This shaft carries a robot's swinging tail in a fork of the hull and passes on the lift motor's torque. Positions count from the fork's middle, left positive. An arm 24 mm wide with a 25 mm bore sits at the centre, and a 6 mm spring pin locks it to the shaft. On each side follow a seal for a 25 mm shaft (15–21 mm) and a 25 × 37 × 7 mm bearing (23–30 mm).

From the right, the lift motor's sleeve, 21.6 mm in diameter, reaches into the shaft as far as −7 mm. A tolerance ring of 22 mm outside diameter sits between sleeve and shaft from −29 to −9 mm. It slips at 34–42 N·m, rubbing on hard faces. A 16 mm magnet holder, 8 mm long, goes into the left end. A fixed mount at −34.3 mm limits end play through a 2.5 mm thrust ring. The shaft enters from the right, through the right seal; the left seal is pushed on over its end. Muddy water surrounds the arm. Thirty are built a year.

Seal lips and a slipping ring both need a hard, smooth, rustproof surface. I choose 420 stainless, turned in two chuckings, hardened to 48 HRC and ground where bearings, lips and ring run.

A circlip groove at the left end would have to pass the lips during assembly, and one at the right end would leave less than 1 mm of wall round the ring's bore. The shaft has a 28 mm collar at its right end instead, 1.5 mm thick, which runs between the right bearing and the thrust ring with 0.3 mm of play. The left end tapers to 22.4 mm over 4 mm and leads the second seal on.

The 22 mm bore for the ring stops at −5 mm, so the cross hole lies in solid metal. Round the bore the wall is only 1.5 mm, yet 42 N·m gives just 34 MPa of shear there. Two flats, 26 mm apart on the collar, show the hidden cross hole's angle while the shaft is pushed in. The hole's mouths are sunk by 0.5 mm, so no burr stands against the lips or the arm's bore.

The part in build123d (millimetres):

```python
"""Pivot shaft. Its collar runs between the right bearing and a thrust ring, so no groove passes the seals' lips. The collar's flats clock the cross hole, whose mouths are sunk."""

import math
from collections import namedtuple
from build123d import *

SIDES = (1, -1)
FRONT = (0, -1, 0)
ON = (Align.CENTER, Align.CENTER, Align.MIN)
PITCH = {3: 0.5, 4: 0.7, 5: 0.8, 6: 1, 12: 1.5}  # ISO 261
LEAD_IN = 0.5
SHAFT_PLAY = 0.01
Holes = namedtuple("Holes", "name at along d depth tap through", defaults=(False, False))


def sin(a):
    return math.sin(math.radians(a))


def cos(a):
    return math.cos(math.radians(a))


PIVOT_BEARING = (25, 37, 7)
PIVOT_NOSE = (22.4, 4)
CLUTCH_RING = (20, 22, 20)
CLUTCH_X = (-35, -7)
PIVOT_COLLAR = (28, 1.5)
PIVOT_FLATS = 26
MAGNET_HOLDER = (16, 8)
CHEEK_X = 30
ARM_PIN_D = 6


def outline(points):
    """A face through (x, y) corners; a third number rounds that corner."""
    with BuildSketch(mode=Mode.PRIVATE) as face:
        with BuildLine():
            Polyline(*[p[:2] for p in points], close=True)
        make_face()
        for x, y, radius in (p for p in points if len(p) > 2):
            fillet(face.vertices().sort_by_distance((x, y, 0))[0], radius)
    return Sketch([f if f.normal_at().Z > 0 else -f for f in face.faces()])


def turned(profile, mode=Mode.ADD):
    """Revolves a closed (radius, z) profile about z."""
    revolve(Plane.XZ * outline(profile), Axis.Z, mode=mode)


def rods(points, way, d, length, mode=Mode.ADD):
    with Locations(*[Plane(p, z_dir=way) for p in points]):
        Cylinder(d / 2, length, align=ON, mode=mode)


def lead_in(points, way, d, size=LEAD_IN, angle=45):
    with Locations(*[Plane(p, z_dir=way) for p in points]):
        Cone(d / 2 + size, d / 2, size * cos(angle) / sin(angle), align=ON, mode=Mode.SUBTRACT)


def core_depth(holes):
    """A blind thread's core hole runs three pitches deeper."""
    return holes.depth + (0 if holes.through else 3 * PITCH[holes.d])


def drill(*sets):
    for holes in sets:
        rods(holes.at, holes.along, holes.d, holes.depth, Mode.SUBTRACT)
        if holes.tap and not holes.through:
            rods(holes.at, holes.along, holes.d - PITCH[holes.d], core_depth(holes), Mode.SUBTRACT)


PIVOT_R, PIVOT_X, PIVOT_BORE_END = PIVOT_BEARING[0] / 2 - SHAFT_PLAY, (-CHEEK_X - PIVOT_COLLAR[1], CHEEK_X + PIVOT_NOSE[1]), CLUTCH_X[1] + 2
HOLDER_X = PIVOT_X[1] - MAGNET_HOLDER[1]
PIVOT_SHAFT_PROFILE = [
    (CLUTCH_RING[1] / 2 + LEAD_IN, PIVOT_X[0]), (PIVOT_COLLAR[0] / 2, PIVOT_X[0]), (PIVOT_COLLAR[0] / 2, -CHEEK_X), (PIVOT_R, -CHEEK_X), (PIVOT_R, CHEEK_X), (PIVOT_NOSE[0] / 2, PIVOT_X[1]),
    (MAGNET_HOLDER[0] / 2, PIVOT_X[1]), (MAGNET_HOLDER[0] / 2, HOLDER_X + 1), (MAGNET_HOLDER[0] / 2 - 1, HOLDER_X), (0, HOLDER_X),
    (0, PIVOT_BORE_END), (CLUTCH_RING[1] / 2 - 1, PIVOT_BORE_END), (CLUTCH_RING[1] / 2, PIVOT_BORE_END - 1), (CLUTCH_RING[1] / 2, PIVOT_X[0] + 1.5)]
PIVOT_PIN = Holes("cross pin", [(0, PIVOT_R, 0)], FRONT, ARM_PIN_D, 2 * PIVOT_R, through=True)

with BuildPart() as part:
    turned(PIVOT_SHAFT_PROFILE)
    with Locations(*[(0, s * (PIVOT_FLATS + 4) / 2, PIVOT_X[0]) for s in SIDES]):
        Box(PIVOT_COLLAR[0], 4, PIVOT_COLLAR[1], align=ON, mode=Mode.SUBTRACT)
    drill(PIVOT_PIN)
    for s in SIDES:
        lead_in([(0, s * PIVOT_R, 0)], (0, -s, 0), ARM_PIN_D)

result = part.part
```
